Two of these blades make one lifting rotor of a small quadcopter. Each swings freely about its own pivot, so that it can be folded back and can give way when it hits something.

Origin on the pivot, x outward, z = 0 on the top of the motor's bell:
- Pivot 5.2 mm from the rotor's axis; the partner's pivot is opposite.
- Fixed bush 2.4 mm in diameter, 2.0 mm high. A screw head 4.3 mm across seats on its top.
- Turns anticlockwise seen from above: 6,800 rpm in hover, 9,000 at most.
- Thrust up to 0.35 N a blade.
- The next rotor's axis is 142 mm away; keep at least 5 mm between the discs.
- From 54 mm radius outward the body lies below, up to z = −0.4.
- When stowed, another arm lies above at z = 3.9.

Users hit walls and furniture. Make 400,000 a year.

A blade that strikes furniture should bend and not shatter, so it is nylon 6. Moulding forms the twisted section in one shot.

The tip lies about 61 mm from the pivot. That gives a rotor of 133 mm and 9 mm between discs. The chord is widest at about 31 mm out, 14.3 mm in plan. Pitch is about 16° at 23 mm and falls to about 7° near the tip, where the air meets the blade faster. The outer part rises to clear the body, and the highest edge reaches z = 3.6, under the stowed arm.

The hub is 6.3 mm across with a 2.6 mm bore, a free fit on the bush. Its counterbore has its floor at 1.9 mm, so the screw clamps the bush and leaves the blade 0.1 mm of end play. That play lets the blade rock by about 1°, or some 1 mm near the tip. With the drone upright the blade hangs clear of the stowed arm; turned over, it can rest lightly against it.

At 9,000 rpm a 0.8 g blade with its centre about 31.5 mm from the axis pulls with 22 N. Beside the bore some 7 mm² carry it, at about 3 MPa.

CAD program (CadQuery, mm):

```python
"""Blade B."""

import math
import cadquery as cq

BLADE_HUB_D = 6.3
BLADE_RIM_H = 2.6
BLADE_BORE = 2.6
BLADE_PLAY = 0.1
BLADE_ROWS = [(1.8, -2.2, 2.2, 0.75, 1.0, 1.4), (4, -3.3, 3.3, 0.8, 1.9, 1.5), (7, -4.7, 4.8, 0.6, 2.7, 1.4), (11, -6.1, 5.9, 0.4, 3.2, 1.3),
              (16, -7.2, 6.3, -0.3, 3.3, 1.2), (23, -7.9, 6.3, -0.8, 3.3, 1.1), (31, -8.1, 6.2, -0.5, 3.3, 1), (42, -7.4, 5.5, 0.55, 3.2, 0.9),
              (52, -5.4, 4.5, 1.6, 3.1, 0.8), (58, -3.7, 3.4, 2.15, 3.0, 0.75), (62, -2.5, 2.7, 2.3, 2.8, 0.7)]
BLADE_SHARES, BLADE_FULLNESS = [0, 0.3, 0.62, 0.87, 1], [0, 0.72, 1, 0.6, 0]  # the section's thickness along its chord
BLADE_EDGE, BLADE_TIP = 0.65, [(57, -5.5), (60.4, -2.6), (61.3, 2.3), (58, 5)]
SCREW_HEAD_D = 4.3
BUSH_H = 2


def slope(degrees):
    return math.tan(math.radians(degrees))


def prism(outline, z0, z1, corner):
    """The outline from z0 to z1, with its corners rounded from that far back."""
    points = [cq.Vector(*p) for p in outline]
    middle = (points[-1] + points[0]) * 0.5
    profile = cq.Workplane("XY", origin=(0, 0, z0)).moveTo(middle.x, middle.y)
    for k, p in enumerate(points):
        start = p + (points[k - 1] - p).normalized() * corner
        end = p + (points[(k + 1) % len(points)] - p).normalized() * corner
        profile = profile.lineTo(start.x, start.y).bezier([(p.x, p.y), (end.x, end.y)], includeCurrent=True)
    return profile.close().extrude(z1 - z0)


def faired(rows, count):
    """Rows at even steps, on smooth curves that pass through the given ones and never overshoot them."""
    rows = sorted(rows)
    rates = [[(v - u) / (b[0] - a[0]) for u, v in zip(a, b)] for a, b in zip(rows, rows[1:])]
    slopes = [rates[0], *([2 * p * q / (p + q) if p * q > 0 else 0 for p, q in zip(a, b)] for a, b in zip(rates, rates[1:])), rates[-1]]
    out = []
    for i in range(count):
        s = rows[0][0] + (rows[-1][0] - rows[0][0]) * i / (count - 1)
        k = min(sum(r[0] <= s for r in rows) - 1, len(rows) - 2)
        h = rows[k + 1][0] - rows[k][0]
        t = (s - rows[k][0]) / h
        out.append([(1 + 2 * t) * (1 - t) ** 2 * a + t * (1 - t) ** 2 * h * p + t * t * (3 - 2 * t) * b + t * t * (t - 1) * h * q
                    for a, b, p, q in zip(rows[k], rows[k + 1], slopes[k], slopes[k + 1])])
    return out


def blade_sections():
    """For each station: points along the camber line, from the trailing to the leading edge, with the thickness at each."""
    for x, trail, lead, low, high, thick in faired(BLADE_ROWS, 22):
        camber = 0.04 * (lead - trail) * min(1, x / 15)
        yield [(cq.Vector(x, trail + (lead - trail) * s, low + (high - low) * s + camber * 4 * s * (1 - s)), BLADE_EDGE + (thick - BLADE_EDGE) * full)
               for s, full in zip(BLADE_SHARES, BLADE_FULLNESS)]


def make_blade_b():
    sections = []
    for row in blade_sections():
        upper, lower = ([p + cq.Vector(0, 0, way * t / 2) for p, t in row] for way in (1, -1))
        sections.append(cq.Wire.assembleEdges([
            *(cq.Edge.makeSpline(side, parameters=BLADE_SHARES) for side in (upper, lower)),
            *(cq.Edge.makeLine(upper[k], lower[k]) for k in (0, -1)),
        ]))

    tip = prism([(-5, -12), (52, -12), *BLADE_TIP, (50, 12), (-5, 12)], -3, 6, corner=1.3)
    hub = cq.Workplane("XY").circle(BLADE_HUB_D / 2).extrude(BLADE_RIM_H)
    bore = cq.Workplane("XY").circle(BLADE_BORE / 2).extrude(BLADE_RIM_H)

    head_r, head_z = (SCREW_HEAD_D + 0.25) / 2, BUSH_H - BLADE_PLAY
    head_h = BUSH_H + 2 - head_z
    head = cq.Solid.makeCone(head_r, head_r + head_h * slope(2), head_h, pnt=cq.Vector(0, 0, head_z))

    return cq.Workplane(obj=cq.Solid.makeLoft(sections)).intersect(tip).union(hub).cut(cq.Workplane(obj=head)).cut(bore)


result = make_blade_b()
```
